A narrow plinth carries the corner upright of a desk. Two long rails run its length, and a short piece closes each end and stands on the floor glides. Design that short piece. Measure in mm from the middle of its lower edge.

- The rails are 15 thick and 75 high, centred 34.5 either side of the middle. Each butts the inner face with two 8 mm dowels, which stand out 10, at heights 21.5 and 53.5.
- The cap lies on top, at 75. One angle bracket in the middle ties it down, with a 4.2 x 13 screw, 13 below the cap.
- The cap is 88 wide; stay under it.
- Two bought glides have stems 5 across and 10 long, and 14 mm shoulders.
- One end may carry 800 N. The upright brings it down 16.5 to one side of the middle.
- Indoors; the outer face is seen.
- Two per desk: 24,000 a year.

With only 54 mm between the rails, a hand cannot drive screws into the inner corners. Glued dowels alone therefore hold them, and the single bracket pilot is in the middle. The bracket is screwed to this piece before the plinth is closed; a driver then reaches its other screw, up into the cap, from below.

The piece is MDF, 84 x 75 x 15 mm. Its ends come flush with the rails' outer faces and sit 2 mm inside the cap's edge on each side. The dowel holes are 11 mm deep, which leaves 4 mm of board behind the visible face.

The glide holes are 22 mm either side of the middle, 5 mm across and 12 mm deep. At 15 mm thick, the edge supports the whole 14 mm shoulder. The upright stands 16.5 mm off the middle, so the nearer glide takes 800 x (22 + 16.5) / 44 = 700 N and the other 100 N. Over the nearer one the pressure is 700 / 134 = 5.2 MPa, about half of the 10 MPa or so at which MDF crushes along its plane. The piece is sawn, bored and painted.

The model, in CadQuery:

```python
"""Plinth end."""

import cadquery as cq

T = 15
PLINTH_H, CAP_LIP = 75, 2
GLIDE_STEM = 5
LEDGE = 20
END_ROW = 60.5  # from the cap's inner edge to the end panel's screws
CAP_W = END_ROW + T / 2 + LEDGE
GRID = 32
GLIDE_IN = 20
DOWEL_D = 8
DOWEL_OUT = 10
PILOT = {3.5: 2.5, 4: 2.8, 4.2: 3, 4.8: 3.5, 5: 3.5}  # drill for each screw size
BRACKET_SCREW = (4.2, 13)
FACE_DEEP = 12  # the bracket's pilot and the glide holes
SCREW_AT = 13


def both(x):
    return -x, x


def glide_seats(length):
    """The places of the two glides in the lower edge, GLIDE_IN from each end."""
    return [(x, 0) for x in both(length / 2 - GLIDE_IN)]


length = CAP_W - 2 * CAP_LIP

front = (
    cq.Workplane("XY")
    .box(length, T, PLINTH_H, centered=(True, True, False))
    .faces("<Y")
    .workplane(origin=(0, 0, 0))
    .pushPoints([(x, PLINTH_H / 2 + z) for x in both((length - T) / 2) for z in both(GRID / 2)])
    .hole(DOWEL_D, DOWEL_OUT + 1)
    .pushPoints([(0, PLINTH_H - SCREW_AT)])
    .hole(PILOT[BRACKET_SCREW[0]], FACE_DEEP)
    .faces("<Z")
    .workplane(origin=(0, 0, 0))
    .pushPoints(glide_seats(length))
    .hole(GLIDE_STEM, FACE_DEEP)
)

result = front
```
